We need the turning part of a small holding brake. Springs clamp it with 48 N between a steel armature and a fixed steel plate, and it must hold at least 0.25 N m.

It rides on a square hub, 11.4 mm across flats with 1.8 mm corner radii, and slides along it when the brake opens. Play on the hub may be 1° at most. At assembly the hub enters blind from the plate's side, up to 1 mm off centre; its own lead-in catches 0.6 mm.

Armature and plate are set by spacers 5.12 mm long, which are ground to suit armature and disc, to 0.03 mm. The armature takes 2 mm of that, and the open brake needs 0.12 mm. The spacers leave a clear circle of 24.5 mm. The plate has a 16 mm bore.

The brake runs dry and warm. 6,000 a year.

Friction on both sides doubles the torque, so the whole disc is friction material: a phenolic compound, hot pressed to shape. Faces and bore are then machined: the spacers are ground to suit the disc's thickness, but pressing alone would not make its faces flat and parallel enough for a 0.12 mm gap, nor hold the play.

The spacers leave 5.12 - 2 - 0.12 = 3 mm for its thickness. At 24 mm across it fits inside them. It touches the plate between 8 and 12 mm radius, and with a mean radius near 10 mm, 2 × 0.35 × 48 N × 10 mm gives about 0.34 N m. The pressure there is 48 N on 251 mm², about 0.2 MPa, which keeps wear low.

The square bore is 0.06 mm wider than the hub. Each side can move 0.03 mm at about 3.9 mm from the middle, which makes 0.9° in all. A 0.5 mm chamfer on the plate's side adds to the hub's 0.6 mm, so together they catch 1.1 mm.

CAD program (CadQuery, mm):

```python
"""Friction disc, finished; its top is the plate's side. For the blank as pressed, stock is what the mill later takes off each side of the square bore; the faces' stock is not drawn."""

import cadquery as cq

DISC_D = 24
DISC_T = 3
HUB_AF = 11.4
HUB_R = 1.8
HUB_PLAY = 0.06
DISC_LEAD = 0.5
stock = 0.0

square = HUB_AF + HUB_PLAY - 2 * stock
bore = (
    cq.Workplane("XY")
    .rect(square, square)
    .extrude(DISC_T)
    .edges("|Z")
    .fillet(HUB_R - stock)
)
disc = cq.Workplane("XY").circle(DISC_D / 2).extrude(DISC_T).cut(bore)
rim = disc.faces(">Z").val().innerWires()[0]
disc = disc.newObject(rim.Edges()).chamfer(DISC_LEAD + stock)

result = disc
```
